Two links hold the pitch of a mulching head, each pinned between a large bracket and a smaller lug on the head's rear wall. Design the lug.

Use the 25 mm pin's axis as datum. The rear wall is 69 mm ahead of it. Two 40 mm square beams run across that wall: the underside of the upper one is 108.5 mm above the pin, the top of the lower one 45.5 mm below. The link's eye is 30 mm wide, and the gap between bracket and lug is 31 mm.

If the head meets a stump at ground level, grip limits the push to 10.8 kN. That acts 545 mm below the head's pivot, and the link's line of push passes 298 mm below it, so one link may see 19.8 kN, half of it on the lug. Mostly it pushes toward the wall. 300 a year.

The lug carries 9.9 kN from a pin 69 mm behind a thin wall, so it should reach the beams as well. It fills the 154 mm bay between them and is welded to the wall and along 40 mm of each beam. From there its edges run straight to a 27 mm radius round the pin.

A 12 mm S355 plate gives a pin pressure of 9,900 / (25 × 12) = 33 MPa. Beside the hole 14.5 mm is left on each side, stressed to about 28 MPa in a pull. That leaves a wide margin for shocks and wear.

The load lies in the plate's own plane, so no rib or bend is needed and a laser-cut blank does the job. The 25 mm pin hole is drilled and reamed together with the bracket's after welding, because welding would pull two finished holes out of line.

CAD program (FreeCAD, mm):

```python
"""Link lug."""

import math
import FreeCAD as App
import Part
from FreeCAD import Vector


def polar(radius, angle, about=(0, 0)):
    return (about[0] + radius * math.cos(math.radians(angle)), about[1] + radius * math.sin(math.radians(angle)))


def minus(a, b):
    return (a[0] - b[0], a[1] - b[1])


def belt_centres(length, d1, d2):
    """Distance between two pulleys that a belt of this datum length fits."""
    run = length / 4 - math.pi * (d1 + d2) / 8
    return run + math.sqrt(run**2 - (d1 - d2) ** 2 / 8)


SIDE_PATH = 1590
UPPER_PD = 190
ROTOR_PD = 160
HEAD_PIVOT = (-760, 545)  # also the cross shaft
SIDE_L, SIDE_FALL = belt_centres(SIDE_PATH, UPPER_PD, ROTOR_PD), 41.5
ROTOR = polar(SIDE_L, 180 + SIDE_FALL, HEAD_PIVOT)
LINK_EYE = (-820, 240)
LUG_T = 12
CYLINDER_PIN = 25
ROOF_H = 249
REAR_WALL_Y = 260
BEAM = 40
BEAM_H = (168, -26)
LINK_LUG_R = 27


def runs(wheels):
    """The tangents from each circle (u, v, radius) to the next, anticlockwise: start, end and the outward angle."""
    found = []
    for a, b in zip(wheels, [*wheels[1:], wheels[0]]):
        out = math.degrees(math.atan2(b[1] - a[1], b[0] - a[0]) - math.acos((a[2] - b[2]) / math.dist(a[:2], b[:2])))
        found.append((polar(a[2], out, a), polar(b[2], out, b), out))
    return found


def cord_face(*wheels):
    """The face that a cord round these circles encloses; a negative radius is a hollow, 0 a corner."""
    legs = runs(wheels)
    edges = []
    for wheel, (start, end, out), (on, _, next_out) in zip([*wheels[1:], wheels[0]], legs, [*legs[1:], legs[0]]):
        edges.append(Part.LineSegment(Vector(*start, 0), Vector(*end, 0)).toShape())
        if wheel[2]:
            sweep_angle = (next_out - out) % 360 - 360 * (wheel[2] < 0)
            middle = polar(wheel[2], out + sweep_angle / 2, wheel)
            edges.append(Part.Arc(Vector(*end, 0), Vector(*middle, 0), Vector(*on, 0)).toShape())
    return Part.Face(Part.Wire(edges))


UPPER = minus(HEAD_PIVOT, ROTOR)
(WALL_Y, WALL_TOP), EYE = minus((REAR_WALL_Y, ROOF_H), UPPER), minus(LINK_EYE, HEAD_PIVOT)
UPPER_BEAM, LOWER_BEAM = (z - UPPER[1] for z in BEAM_H)
BAY_TOP, BAY_LOW = UPPER_BEAM - BEAM / 2, LOWER_BEAM + BEAM / 2
LINK_LUG = [(WALL_Y + BEAM, BAY_TOP, 0), (WALL_Y, BAY_TOP, 0), (WALL_Y, BAY_LOW, 0), (WALL_Y + BEAM, BAY_LOW, 0), (*EYE, LINK_LUG_R)]


def make_link_lug():
    """Stands between the head's beams and holds the other end of a link's pin. Origin: the head pivot."""
    lug = cord_face(*LINK_LUG).extrude(Vector(0, 0, LUG_T))
    return lug.cut(Part.makeCylinder(CYLINDER_PIN / 2, LUG_T, Vector(*EYE, 0)))


result = make_link_lug()
Part.show(result)
```
